The fixed half of a prosthetic ankle's hinge sits in a wooden keel and carries the pin on which the leg rocks. 3,000 are needed each year.

Measured from the hinge axis and the middle plane:

- Seat in the keel: half-round, 12.5 mm radius, axis 4.5 mm below the hinge, lying across the foot.
- Two M8 screws from below, 12 mm each side of the middle, ending 8.7 mm below the hinge. They clamp with 6 kN each.
- Two plain bushes, 14 mm outside and 15 mm long, pressed in, one each side.
- Between them turns a lug 12 mm wide and 10.5 mm in radius, with a 1 mm thrust washer on each side.
- The rocking half arches over the hinge at 12.2 mm radius.
- The narrowest well leaves 22.7 mm to each side of the middle plane here.
- Upward pull: 3 kN each step, 7.1 kN once.
- Sweat, rain and washing.

Wet use and moderate stress point to stainless steel 304. The shape is nearly a bar of one section, so I drop forge it as a bar with a half-round belly and a ridge, then tap it and mill the ends, the slot and the bush seats.

The eyes are 22 mm across, which leaves 1.2 mm under the arches and a 4 mm wall round each bush. At 7.1 kN the walls carry 3,550 / (2 × 4 × 15.4) = 29 MPa in plain tension. The width over the eyes is 45 mm, to hold the full bushes.

The slot is 14.2 mm wide: lug, two washers and 0.1 mm of play each side. Its floor is 1 mm below the lug and leaves 5.5 mm of steel underneath. The M8 threads run through into the bush seats and give the screws about 8 mm of hold. The holes break into the bottom of each seat, while the pull bears on its unbroken top.

The model, in build123d:

```python
"""Cradle. The fixed half of the ankle: two eyes on a half-round belly, tapped for the foot's bolts."""

import math
from functools import cache
from build123d import *

SEAT_R, SEAT_Z = 12.5, -4.5  # the half-round seat of the cradle, and its axis
FORGE_DRAFT = 5
LUG_W = 12
STOCK = 1  # left on the forgings where they are machined
EYE_D, CRADLE_W, EYE_CHAMFER = 22, 45, 0.8
BELLY_W = 39
BUSH_OD = 14
THRUST_T = 1
END_PLAY = 0.1  # between each thrust washer and its eye
SLOT_W, SLOT_Z = LUG_W + 2 * (THRUST_T + END_PLAY), -11.5
BOLT_D = 8
BOLT_Y = 12


def tan(degrees):
    return math.tan(math.radians(degrees))


@cache
def cradle_forging():
    """The cradle as forged: a bar with a half-round belly below the parting and the eyes' ridge above it, with stock at both ends."""
    side = Vector(EYE_D / 2, 0).rotate(Axis.Z, FORGE_DRAFT)
    foot = side.X + (side.Y - SEAT_Z) * tan(FORGE_DRAFT)
    end = CRADLE_W / 2 + STOCK
    with BuildPart() as forging:
        with BuildSketch(Plane.XZ):
            with BuildLine():
                ThreePointArc((-side.X, side.Y), (0, EYE_D / 2), (side.X, side.Y))
                Polyline((side.X, side.Y), (foot, SEAT_Z), (SEAT_R, SEAT_Z))
                ThreePointArc((SEAT_R, SEAT_Z), (0, SEAT_Z - SEAT_R), (-SEAT_R, SEAT_Z))
                Polyline((-SEAT_R, SEAT_Z), (-foot, SEAT_Z), (-side.X, side.Y))
            make_face()
        extrude(amount=CRADLE_W, both=True)
        with BuildSketch(Plane.YZ):
            high = EYE_D / 2 - SEAT_Z + 1
            widest = end + high * tan(FORGE_DRAFT)
            Polygon((widest, SEAT_Z), (end, SEAT_Z + high), (-end, SEAT_Z + high), (-widest, SEAT_Z), (-end, SEAT_Z - high), (end, SEAT_Z - high), align=None)
        extrude(amount=2 * SEAT_R, both=True, mode=Mode.INTERSECT)
    return forging.part


forging = cradle_forging()
with BuildPart() as cradle:
    add(forging)
    Box(4 * SEAT_R, BELLY_W, 4 * SEAT_R, mode=Mode.INTERSECT)
    with BuildPart() as eyes:
        Cylinder(EYE_D / 2, CRADLE_W, rotation=(90, 0, 0))
        chamfer(eyes.edges().filter_by(GeomType.CIRCLE), EYE_CHAMFER)
    with Locations((0, 0, SLOT_Z)):
        Box(4 * SEAT_R, SLOT_W, 4 * SEAT_R, align=(Align.CENTER, Align.CENTER, Align.MIN), mode=Mode.SUBTRACT)
    with BuildSketch():  # H7 for the bushes, with a lead-in at each end
        r, end = BUSH_OD / 2, CRADLE_W / 2
        Polygon((0, 0), (r, 0), (r, end - EYE_CHAMFER), (r + EYE_CHAMFER, end), (0, end), align=None)
        mirror(about=Plane.XZ)
    revolve(axis=Axis.Y, mode=Mode.SUBTRACT)
    with Locations((0, BOLT_Y, 0), (0, -BOLT_Y, 0)):  # M8, tapped through: each bush bridges its hole, and the roll-over's pull bears on the unbroken top of the seat
        Cylinder(BOLT_D / 2, 2 * SEAT_R, align=(Align.CENTER, Align.CENTER, Align.MAX), mode=Mode.SUBTRACT)

result = cradle.part
```
